One motor drives two toothed belts, one at each side of a gantry, through this shaft. Distances in mm along the axis, from the motor's mounting face.

- Motor shaft ends at 24. A coupling, 8 bore, covers 8.5 to 33.5; its set screw on this shaft, M3, sits at 29.
- Ball bearings, 5/16 in (7.938) bore, at 35 to 46.5 and 770.5 to 782, each held by its own set screw.
- Belt pulleys, 8 bore, with M3 set screws at 59.2 and 757.8; pitch radius 6.37.
- Torque up to 0.3 N·m, reversing. The two belts should stay within 0.1 of each other.
- Room for 10 beyond the far bearing.
- 1,200 a year.

The bearings fix the diameter at 7.938 mm, so I check stiffness at that size. If all 0.3 N·m went to the far pulley, the 700 mm between the pulleys would twist by 0.007 rad, or 0.04 mm at the belt, inside the 0.1 mm allowed.

Ground, hardened shaft bar comes to size for the bearings and only needs cutting with an abrasive wheel, to 760.5 mm. It starts 0.5 mm clear of the motor's shaft and ends 3 mm past the far bearing.

The torque reverses, and a set screw on a round shaft would creep. Under the coupling's screw and both pulley screws there is therefore a flat 9 mm long and 0.4 mm deep, which is about 3.5 mm wide and seats an M3 screw. The flats are ground, as the bar is hard, and all face the same way, so one setting does them. The bearings carry no torque, and their screws bear on the round.

The part in FreeCAD (millimetres):

```python
"""Cross shaft, along x. The motor's mounting face is at x = 849.04, and the brief's distances run from there toward -x."""

import FreeCAD as App
import Part
from FreeCAD import Vector

T = 1.52
MARGIN = 35
GAP = 1
LID_X0 = MARGIN + GAP
LID_X1 = 845
MID = (LID_X0 + LID_X1) / 2
PANEL_X = LID_X1 + GAP
WALL_X = PANEL_X + T  # the shaft's side of the sheet that carries the motor
NEMA_SHAFT = 24
WEB_X = 814.5
SHAFT_D = 7.938
SHAFT_X = (64, WALL_X + T - NEMA_SHAFT - 0.5)
IDLER_L = 10.4
IDLER_SPACER = 12
Y_BELT_X = WEB_X - IDLER_SPACER - IDLER_L / 2
HUB_SCREW, SHAFT_FLAT = 7.5, SHAFT_D / 2 - 0.4


def both(x):
    """A place along x and its mirror image about MID, the smaller first."""
    return sorted([x, 2 * MID - x])


def span(ends):
    return ends[1] - ends[0]


SHAFT_FLATS = [(x - 4.5, x + 4.5) for x in (*both(Y_BELT_X - HUB_SCREW), SHAFT_X[1] - 4.5)]

shaft = Part.makeCylinder(SHAFT_D / 2, span(SHAFT_X), Vector(SHAFT_X[0], 0, 0), Vector(1, 0, 0))
for ends in SHAFT_FLATS:
    shaft = shaft.cut(
        Part.makeBox(span(ends), SHAFT_D, 2 * SHAFT_D, Vector(ends[0], SHAFT_FLAT, -SHAFT_D))
    )

result = shaft
Part.show(result)
```
